On a toy aeroplane, this piece joins the propeller shaft and undercarriage to a wooden stick 6.4 mm wide and 9.5 mm high; a child pushes it on by hand, and it must stay on when the motor is slack. From the top centre of the stick's front end, the 1 mm shaft passes 4.5 mm ahead and 17.3 mm below, pointing 3 degrees down and 3.5 degrees right, with 8 mm of its length for a bearing and a 3.2 mm thrust washer in front; the undercarriage is a U of 0.8 mm wire lying 5 mm below the top, its crossbar ahead of the stick and its arms along the flanks, 7.2 mm between centres, free to bend from 11 mm behind the end. The motor pulls the shaft rearward with up to 12 N, and 50,000 are made a year.

One nylon (PA6) moulding does all three jobs: it is tough, and steel wire runs well in it. The mould parts down the middle, with a slide for the socket.

The socket is 11 mm deep with 1 mm walls and 0.5 degrees of draft. A crush rib in the roof and one in the floor bite 0.15 mm into the wood, for an estimated 7 to 17 N. A narrow stop halts the stick and leaves 2.2 mm for the crossbar. Side grooves 0.75 mm high grip the 0.8 mm wire, and the stick then traps it. A rounded rib outside covers each groove.

The arm down to the bearing is an ellipse about 3.2 x 6.8 mm where it leaves the socket. There 12 N at 6.8 mm gives 12 MPa. The 1.2 mm bore points askew to the mould's directions, so it is drilled in a jig.

The model, in CadQuery:

```python
"""Nose bearing."""

import math

import cadquery as cq

GRIP = 0.05  # the gear wire in its grooves
STICK_W = 6.4
STICK_H = 9.5
WALL, CORNER = 1, 1
SOCKET_DEPTH, SOCKET_DRAFT = 11, 0.5
GEAR_ROOM, STOP_W = 2.2, 0.8  # room for the gear's crossbar; the stick butts on a rib above and below it
CRUSH_D, CRUSH_BITE = 0.8, 0.15  # ribs in the socket's roof and floor sink into the wood, and hold 7 to 17 N as the sizes fall
GROOVE_PLAY = 0.3  # across the gear's top
NOSE_FRONT = GEAR_ROOM + WALL
RIB_D = 2.8
ARM = [(-7, 1.3, 1.3, 3), (-10.5, 1.7, 1.6, 3.4), (-12.5, 1.8, 1.6, 2.4), (-15, 2.3, 2.1, 1.5), (-17.3, 3.4, 3, 1.2)]  # z, x, half length, half width
BEARING_X, BEARING_Z, BEARING_L = 4.5, -17.3, 8  # its middle
BEARING_D, BEARING_TIP_D = 3.4, 2.8
DOWNTHRUST, SIDE_THRUST = 3, 3.5  # down against the climb and to the right against the motor's torque
DRAFT = 1
BORE = 1.2
WIRE_D = 0.8
GEAR_Y, GEAR_Z = (STICK_W + WIRE_D) / 2, -5
THRUST = (
    cq.Location((BEARING_X, 0, BEARING_Z))
    * cq.Location((0, 0, 0), (0, 0, 1), -SIDE_THRUST)
    * cq.Location((0, 0, 0), (0, 1, 0), 90 + DOWNTHRUST)
    * cq.Location((0, 0, BEARING_L / 2))
)


def socket_room(reach=SOCKET_DEPTH):
    """What the stick and the gear's top take up inside the nose bearing."""
    floor = cq.Plane(origin=(GEAR_ROOM, 0, -STICK_H / 2), xDir=(0, 1, 0), normal=(-1, 0, 0))
    length = GEAR_ROOM + reach
    spread = 2 * length * math.tan(math.radians(SOCKET_DRAFT))
    room = (
        cq.Workplane(floor)
        .rect(STICK_W, STICK_H)
        .workplane(offset=length)
        .rect(STICK_W + spread, STICK_H + spread)
        .loft()
    )
    stop = cq.Workplane(floor).rect(STOP_W, 2 * STICK_H).extrude(GEAR_ROOM)
    room = room.cut(stop)
    rib = (
        cq.Workplane("XY")
        .polyline([
            (GEAR_ROOM, 0),
            (GEAR_ROOM, CRUSH_D / 2),
            (2 * WALL - SOCKET_DEPTH, CRUSH_D / 2),
            (WALL - SOCKET_DEPTH, 0.1 * CRUSH_D),
            (WALL - SOCKET_DEPTH, 0),
        ])
        .close()
        .revolve(360, (0, 0, 0), (1, 0, 0))
    )
    for z in (CRUSH_D / 2 - CRUSH_BITE, -STICK_H - CRUSH_D / 2 + CRUSH_BITE):
        room = room.cut(rib.translate((0, 0, z)))
    grooves = (  # grooves for the gear wire
        cq.Workplane("YZ", origin=(GEAR_ROOM, 0, GEAR_Z))
        .slot2D(2 * GEAR_Y + GROOVE_PLAY + WIRE_D - GRIP, WIRE_D - GRIP)
        .extrude(-length)
    )
    return room.union(grooves)


drilled = True

nose_l, nose_h = SOCKET_DEPTH + NOSE_FRONT, STICK_H + 2 * WALL
half_w = STICK_W / 2 + WALL
narrowing = 2 * half_w * math.tan(math.radians(DRAFT))
nose = (
    cq.Workplane("XZ", origin=(NOSE_FRONT - nose_l / 2, 0, WALL - nose_h / 2))
    .rect(nose_l, nose_h)
    .workplane(offset=half_w)
    .rect(nose_l - narrowing, nose_h - narrowing)
    .loft()
    .mirror("XZ", union=True)
)
nose = (
    nose.edges()
    .filter(lambda e: e.Center().x > WALL - SOCKET_DEPTH and abs(e.Center().y) > WALL)
    .fillet(CORNER)
)

# the arm flows from the front face into the bearing
arm = cq.Solid.makeLoft([
    cq.Wire.makeEllipse(length, width, cq.Vector(x, 0, z), cq.Vector(0, 0, 1), cq.Vector(1, 0, 0))
    for z, x, length, width in ARM
])
nose = nose.union(cq.Workplane(obj=arm))

ribs = (  # ribs over the grooves
    cq.Workplane("YZ", origin=(-SOCKET_DEPTH + 0.1, 0, GEAR_Z))
    .pushPoints([(-GEAR_Y, 0), (GEAR_Y, 0)])
    .circle(RIB_D / 2)
    .extrude(SOCKET_DEPTH + GEAR_ROOM + WALL / 2)
    .edges(">X")
    .fillet(0.8 * CORNER)
)
nose = nose.union(ribs)

bearing = (
    cq.Workplane("XZ")
    .moveTo(BEARING_TIP_D / 2, 0)
    .lineTo(0, 0)
    .lineTo(0, -BEARING_L)
    .lineTo(BEARING_TIP_D / 2, -BEARING_L)
    .threePointArc((BEARING_D / 2, -BEARING_L / 2), (BEARING_TIP_D / 2, 0))
    .close()
    .revolve(360, (0, 0, 0), (0, 1, 0))
)
nose = nose.union(cq.Workplane(obj=bearing.val().moved(THRUST)))
nose = nose.cut(socket_room())

if drilled:
    bore = cq.Workplane("XY").circle(BORE / 2).extrude(-(BEARING_L + WALL))
    nose = nose.cut(cq.Workplane(obj=bore.val().moved(THRUST)))

result = nose
```
